The shoulder motors of a welding robot have a bare brake and encoder at the back. Design a cover against spatter and knocks; 800 a year.

Take the motor's rear face as datum. The motor body is 128 across. The brake is 100 across and reaches 44 back; the encoder is 50 across and reaches 86. Four M5 threads, 14 deep, lie on a 146 circle, the first 28° from the motor's x axis. The encoder's lead comes forward on the y side, toward a terminal housing that is 46 wide, reaches 76 from the axis and begins 26 in front of the datum. Along the motor run twelve ribs, in three groups of four; the y side has none.

Robots pass through workshop doors, so nothing may reach more than 140 behind the datum. The cover comes off for service with an ordinary hexagon key.

The shape is a stepped dome with ribs, lugs and a hump, too deep and uneven for sheet. At 800 a year a sand casting in A356 suits it: cored, poured dome up, faced at the rim and drilled at the lugs.

The wall is 4 mm. The wide part is 132 across at the rim and ends 62 back, 14 behind the brake on its inside. A cap of 65 goes on over the encoder to 106 back, with 16 free behind it and over 2 round it. That stays well inside the 140.

Four lugs, 28 high, take M5 x 40 screws, so their heads are reached from behind beside the dome. On the y side a hump gives the encoder's lead its way forward. Its mouth lies over the motor's body, 9 high and 34 wide, 26 short of the terminal housing, and left open it would let spatter in. So a block of silicone sponge, 38 wide, 15 high and 15 deep, is glued under the hump's roof, 1 proud of the rim, and the motor's rear face squeezes it. Its slit for the lead is open toward the axis, so that the lead slips out when the cover is drawn off. Twelve tapered ribs continue the motor's own. Outer walls lean in for draft.

The model, in FreeCAD:

```python
"""Motor cover. The motor's axis is z. Its rear face, the datum, lies at z = -84, and the cover reaches back from there toward -z."""

import math
import FreeCAD as App
import Part
from FreeCAD import Vector

DRAFT = 1.2  # of the castings
STOCK = 2.5  # on their machined faces
CLEAR = {3: 3.4, 4: 4.5, 5: 5.5, 6: 6.6, 8: 9, 10: 11, 16: 18}
X, Z = Vector(1, 0, 0), Vector(0, 0, 1)


def polar(r, angle):
    return r * math.cos(math.radians(angle)), r * math.sin(math.radians(angle))


def corners(points):
    """For each corner (x, y) or (x, y, radius) of a closed outline: its point, the directions to its neighbours, half the angle between them, and its radius."""
    out = []
    for before, here, after in zip([points[-1], *points], points, [*points[1:], points[0]]):
        p, r = Vector(here[0], here[1], 0), here[2] if len(here) > 2 else 0
        a = (Vector(before[0], before[1], 0) - p).normalize()
        b = (Vector(after[0], after[1], 0) - p).normalize()
        out.append((p, a, b, a.getAngle(b) / 2, r))
    return out


def outline(points, z=0):
    """The wire of such an outline, at a height."""
    edges, turns = [], []
    for p, a, b, half, r in corners(points):
        p = p + Z * z
        if r:
            centre = p + (a + b).normalize() * (r / math.sin(half))
            middle = centre + (p - centre).normalize() * r
            turns.append((p + a * (r / math.tan(half)), middle, p + b * (r / math.tan(half))))
        else:
            turns.append((p, None, p))
    for (start, middle, end), following in zip(turns, [*turns[1:], turns[0]]):
        if middle is not None:
            edges.append(Part.Arc(start, middle, end).toShape())
        if (following[0] - end).Length > 1e-6:
            edges.append(Part.LineSegment(end, following[0]).toShape())
    return Part.Wire(edges)


def inset(points, by):
    """A convex outline, moved inward."""
    out = []
    for p, a, b, half, r in corners(points):
        q = p + (a + b).normalize() * (by / math.sin(half))
        out.append((q.x, q.y, max(r - by, 0)))
    return out


def revolved(points):
    """The solid of a half section, (radius, height) or (radius, height, corner radius), about Z."""
    return Part.Face(outline(points)).rotated(Vector(), X, 90).revolve(Vector(), Z, 360)


def drafted(points, top, depth):
    """A solid that reaches down from an outline and narrows by the draft."""
    foot = inset(points, depth * math.tan(math.radians(DRAFT)))
    return Part.makeLoft([outline(points, top), outline(foot, top - depth)], True, True)


def rod(d, start, end, end_d):
    """A cone between two points."""
    way = Vector(*end) - Vector(*start)
    return Part.makeCone(d / 2, end_d / 2, way.Length, Vector(*start), way)


MOTOR_BACK = -84
COVER_D, COVER_BACK, CAP_BACK, CAP_D, COVER_WALL, COVER_LUG = 132, -146, -190, 65, 4, 28
LUG_ANGLE, RIB_ANGLES = 28, [a + 90 * k for k in range(4) for a in (-27, -14, -1, 12) if k != 1]
LUG_ANGLES = [LUG_ANGLE + 90 * k for k in range(4)]


def motor_cover_skin():
    rim, r, c = MOTOR_BACK + STOCK, COVER_D / 2, CAP_D / 2
    body = revolved([(0, rim), (r, rim), (r - 1.5, COVER_BACK, 5), (c, COVER_BACK, 3), (c - 1.2, CAP_BACK, 4), (0, CAP_BACK)])
    ribs = [rod(8, (*polar(r, a), rim + 2), (*polar(r - 1, a), COVER_BACK + 8), end_d=5.5) for a in RIB_ANGLES]
    lug = drafted([(56, -7.5), (80.5, -7.5, 7.4), (80.5, 7.5, 7.4), (56, 7.5)], rim, COVER_LUG + 2 * STOCK)
    lugs = [lug.rotated(Vector(), Z, a) for a in LUG_ANGLES]
    duct = drafted([(-26, 45), (26, 45), (20, 77, 8), (-20, 77, 8)], rim, rim - COVER_BACK - 1)  # way of the encoder's lead
    return body.multiFuse([*ribs, *lugs, duct]).removeSplitter()


def motor_cover_room():
    rim, r, c, end = MOTOR_BACK + STOCK + 1, COVER_D / 2 - COVER_WALL, CAP_D / 2 - COVER_WALL, COVER_BACK + COVER_WALL
    room = revolved([(0, rim), (r, rim), (r - 1.5, end, 4), (c, end, 5), (c - 1.2, CAP_BACK + COVER_WALL, 3), (0, CAP_BACK + COVER_WALL)])
    duct = drafted([(-20, 48), (20, 48), (16, 73, 5), (-16, 73, 5)], rim, rim - end - 1)  # a slit block of silicone sponge, not modelled here, is glued into its mouth
    return room.fuse(duct).removeSplitter()


cover = motor_cover_skin().cut(motor_cover_room())
cover = cover.cut(Part.makeBox(200, 200, 20, Vector(-100, -100, MOTOR_BACK)))

# screw holes through the lugs, with spot faces for the heads
for angle in LUG_ANGLES:
    seat = Vector(*polar(146 / 2, angle), MOTOR_BACK - COVER_LUG)
    cover = cover.cut(Part.makeCylinder(CLEAR[5] / 2, COVER_LUG + 1, seat, Z))
    cover = cover.cut(Part.makeCylinder(10 / 2, STOCK + 0.5, seat, -Z))

result = cover.removeSplitter()
Part.show(result)
```
